This plate closes the water end of a panel-cleaning robot and carries its brushes there. x is from the middle, z from the glass; everything is the same at ±x.

- Two beams end on its inner face; M8 screws at x 142, z 151.3. Their spacing varies slightly.
- Brush shafts, 15 mm, at x 200, z 51, end 1 mm short of the plate and must go down 10 mm for wear. Bearing bolts: M6, 53 apart, level with the shaft.
- Spray tubes, 16 mm with upright flats 13 apart, at x 265, z 38; the flats must set their angle.
- Water valve at x 0, z 72: M5 screws 16 above and below. Its tee, 42 wide and 13 high, comes out with it.
- M5 cover posts at x 157, z 114; 4 mm guard rivets at x 265, z 59.5.

Brushes and spray tubes are fitted from below. Each bearing sees 45 N. Stay inside the guard: x 279.5 up to z 73.7, then a 36° slope to z 137, then level in to x 158, where it ends; the deck is at z 163.5. Wet, outdoors; 100 a year.

Everything here lies in one plane, so a flat laser-cut plate does the job: 4 mm aluminium 5052, edges broken, powder coated. The outline follows the guard with 0.5 mm to spare and rises over the beams' ends to z 163. The outline's outer corners have a 5 mm radius, but its inner corners, at x 155, have 2 mm: 5 mm there would leave only 0.08 mm to the guard's end at x 158, which the powder coat would take up. The 2 mm corner ends at x 157, so the gap is 0.5 mm there too.

The tubes arrive from below, so their openings are notches, 13.4 mm wide for the 13 mm flats, which keeps the nozzles aimed. The brush shafts end short of the plate and need no opening; their 20 mm notches are those of the plate at the motors' end, where the shafts come through. The bearing bolts get upright slots, 6.6 × 16.2 mm, which give an M6 bolt its 10 mm of travel. A new brush sits at their upper ends.

The M8 screws pass through level slots, 10 × 8.4 mm. They fix the plate's height and leave the beams' spacing free. A 48 × 17 mm slot lets the valve out with its tee on.

With only 45 N at each bearing, the middle can be open: a window of 220 × 44 mm with 12 mm corners.

The model, in CadQuery:

```python
"""Valve end plate. Its x and y are the brief's x and z, and its inner face is z = 0."""

import math
import cadquery as cq

SKIN = 1.5
DECK_Z = 165
DECK_X = 159
SLOPE = 36
KNOB_X = 157
KNOB_Z = 114
TUBE, TUBE_WALL, TUBE_X = 25, 2, 142
TUBE_Z = DECK_Z - SKIN - TUBE / 2
TUBE_LOW = TUBE_Z - TUBE / 2
PLATE = 4
PLATE_LOW = 24
PLUG = 20.4
PLUG_SHIFT = (TUBE - 2 * TUBE_WALL - PLUG) / 2  # the plug in each beam's end, which takes the M8 screw, sits in the tube's upper inner corner
PLUG_Z = TUBE_Z + PLUG_SHIFT
RAIL_X = 283
RAIL_WALL = 2
RIB_BEND = 5
RIVET_Z = 59.5
TAB_RIVET_X = 265
BAR_X = RAIL_X - RAIL_WALL
BRUSH_X = 200
BRUSH_D = 110
BRUSH_PRESS, BRUSH_DOWN = 4, 10  # at the upper ends of its slots a new brush bends its bristles so far on the glass; it is lowered as they wear
BRUSH_Z = BRUSH_D / 2 - BRUSH_PRESS
UNIT_BOLTS = 53
BELT_SPAN = 140
BELT_TAKE_UP = 2
BELT_SLACK = 6
SLIDE_SCREWS = 72
SLIDE_NOTCH = 42
MOTOR_X = BRUSH_X - BELT_SPAN
SPRAY_X = 265
SPRAY_Z = 38
SPRAY_D = 16
SPRAY_FLATS = 13
VALVE_Z = 72
VALVE_SCREWS = 32


def cos(degrees):
    return math.cos(math.radians(degrees))


def tan(degrees):
    return math.tan(math.radians(degrees))


def slope_z(x, under=0):
    """Height at x of the plane that lies so far under the slope of the robot's hood; the guard runs parallel to it."""
    return DECK_Z - (x - DECK_X) * tan(SLOPE) - under / cos(SLOPE)


def slope_x(z, under=0):
    return DECK_X + (slope_z(DECK_X, under) - z) / tan(SLOPE)


def rounded_opening(x, z, wide, high, corner):
    return (
        cq.Workplane("XY")
        .box(wide, high, PLATE, centered=(True, True, False))
        .edges("|Z")
        .fillet(corner)
        .translate((x, z, 0))
    )


motors = False  # the plate at the robot's other end carries the brushes' motors and has openings for them; this one has the valve

edge, ledge, top, under = BAR_X - SKIN - 0.5, TUBE_LOW - SKIN - 0.5, DECK_Z - SKIN - 0.5, 2 * SKIN + 0.5
half = [(edge, PLATE_LOW), (edge, slope_z(edge, under)), (slope_x(ledge, under), ledge), (TUBE_X + 13, ledge), (TUBE_X + 13, top)]
shift, travel = (BELT_SLACK - BELT_TAKE_UP) / 2, BELT_SLACK + BELT_TAKE_UP
notches = [(BRUSH_X, 20, BRUSH_Z + 10, 8), (SPRAY_X, SPRAY_FLATS + 0.4, SPRAY_Z + SPRAY_D / 2 + 0.1, 2)]  # x, width, top and corner
notches += [(MOTOR_X + shift, SLIDE_NOTCH + travel, BRUSH_Z + SLIDE_NOTCH / 2, 4)] * motors

plate = (
    cq.Workplane("XY")
    .polyline(half + [(-x, z) for x, z in half[::-1]])
    .close()
    .extrude(PLATE)
)
plate = (
    plate.edges("|Z")
    .filter(lambda e: abs(e.Center().x) > TUBE_X + 14 or e.Center().y > ledge + 1)
    .fillet(RIB_BEND)
)
plate = (
    plate.edges("|Z")
    .filter(lambda e: abs(e.Center().x) < TUBE_X + 14 and e.Center().y < ledge + 1)
    .fillet(2)  # the inner corners stay clear of the guard's end
)

for x, wide, high, corner in notches:  # brushes, spray bars and motors go in from below
    for side in (1, -1):
        plate = plate.cut(rounded_opening(side * x, high - BRUSH_D / 2, wide, BRUSH_D, corner))
plate = (
    plate.edges("|Z")
    .filter(lambda e: e.Center().y < PLATE_LOW + 0.01 and abs(e.Center().x) < edge - RIB_BEND - 1)
    .fillet(2)
)

plate = plate.cut(rounded_opening(0, 124, 220, 44, 12))

unit_bolts = [
    (side * BRUSH_X + dx, BRUSH_Z - BRUSH_DOWN / 2)
    for side in (1, -1)
    for dx in (-UNIT_BOLTS / 2, UNIT_BOLTS / 2)
]
holes = (
    cq.Workplane("XY")
    .pushPoints(unit_bolts)
    .slot2D(BRUSH_DOWN + 6.2, 6.6, 90)
    .pushPoints([(TUBE_X, PLUG_Z), (-TUBE_X, PLUG_Z)])  # sets the plate's height, and leaves the frame's width free
    .slot2D(10, 8.4)
    .pushPoints([(KNOB_X, KNOB_Z), (-KNOB_X, KNOB_Z)])
    .circle(5.5 / 2)
    .pushPoints([(TAB_RIVET_X, RIVET_Z), (-TAB_RIVET_X, RIVET_Z)])
    .circle(4.2 / 2)
    .extrude(PLATE)
)
plate = plate.cut(holes)

if motors:
    slide_screws = [
        (side * (MOTOR_X + shift) + dx, BRUSH_Z)
        for side in (1, -1)
        for dx in (-SLIDE_SCREWS / 2, SLIDE_SCREWS / 2)
    ]
    openings = (
        cq.Workplane("XY")
        .pushPoints(slide_screws)  # slots to tighten and to slacken the belts
        .slot2D(travel + 6.6, 6.6)
        .extrude(PLATE)
    )
else:
    openings = (
        cq.Workplane("XY")
        .pushPoints([(0, VALVE_Z)])
        .slot2D(48, 17)  # the valve comes out with its tee on
        .pushPoints([(0, VALVE_Z - VALVE_SCREWS / 2), (0, VALVE_Z + VALVE_SCREWS / 2)])
        .circle(5.5 / 2)
        .extrude(PLATE)
    )
plate = plate.cut(openings)

result = plate
```
